Crews coming up from behind in dust must find the tailgate at once. Give me a yellow marker that frames its top and upper sides and also carries the rear lamps. x is measured from the middle, z from the ground.

It goes on a flat face that begins at z = 1,803.6, above a hollow bend of 16 mm radius, and ends near x = ±590 and z = 2,030; your part may stand up to 80 mm above it. An oval antenna cover, 246 x 156 mm, goes on its front at x = 0, z = 2,015, with a connector that needs a 16 mm passage. On each side an LED board, 80 x 24 x 1.6, sits directly on the gate at x = ±440, z = 1,992, and its lead leaves through an 8 mm hole at x = ±486. A flat red lens covers each board and is bonded to your part's front. There is no load but slamming. 12 a year.

All of this is one flat outline with openings, so I laser-cut it from 15 mm acrylic and paint it yellow. It needs no mould, is bonded to the gate, and the lenses bond well to it.

The outline is a bar across the top, up to z = 2,035 and only 40 mm high in the middle, with a leg about 60 mm wide down each side. The legs stop at z = 1,803, level with the start of the flat face; their last 0.6 mm lies on the bend, which rises only 0.01 mm there. In the middle the bar widens into an oval of exactly 246 x 156, so the antenna cover is backed all round. The 16 mm hole sits at its centre.

Each lamp window is 98 x 29 mm. It is centred 4 mm outside the board, which leaves 5 mm at the inner end and 13 at the outer, where the lead comes through. The plate's thickness leaves about 13 mm between the board and the lens for the LEDs and the plug.

The part in CadQuery (millimetres):

```python
"""Lamp bar. x from the middle; y is the height above the ground, the brief's z; z runs from the gate's face to the bar's front."""

import cadquery as cq

LAMP_BAR = [(0, 1995), (300, 1995, 100), (380, 1955, 200), (496, 1928, 8), (496, 1803, 5), (557, 1803, 5), (555, 1955, 200), (532, 2035, 50), (0, 2035)]
LAMP_BAR_T, POD_Z, POD, LAMP_AT = 15, 2015, (123, 78), (440, 1992)
LAMP_BOARD = (80, 24)


def symmetric(half):
    """The whole outline from its right half."""
    return half + [(-p[0], *p[1:]) for p in reversed(half) if p[0]]


def figure(corners, thickness):
    """A plate with a closed outline; a corner (x, y, r) is rounded."""
    plate = cq.Workplane("XY").polyline([c[:2] for c in corners]).close().extrude(thickness)
    for x, y, r in (c for c in corners if len(c) > 2):
        plate = plate.edges(cq.selectors.NearestToPointSelector((x, y, thickness / 2))).fillet(r)
    return plate


pod = cq.Workplane("XY").center(0, POD_Z).ellipse(*POD).extrude(LAMP_BAR_T)

lamp_windows = (
    cq.Workplane("XY")
    .pushPoints([(-LAMP_AT[0] - 4, LAMP_AT[1]), (LAMP_AT[0] + 4, LAMP_AT[1])])
    .rect(LAMP_BOARD[0] + 18, LAMP_BOARD[1] + 5)
    .extrude(LAMP_BAR_T)
    .edges("|Z")
    .fillet(4)
)

pod_hole = cq.Workplane("XY").center(0, POD_Z).circle(16 / 2).extrude(LAMP_BAR_T)

bar = (
    figure(symmetric(LAMP_BAR[1:-1]), LAMP_BAR_T)
    .union(pod)
    .cut(lamp_windows)
    .cut(pod_hole)
)

result = bar
```
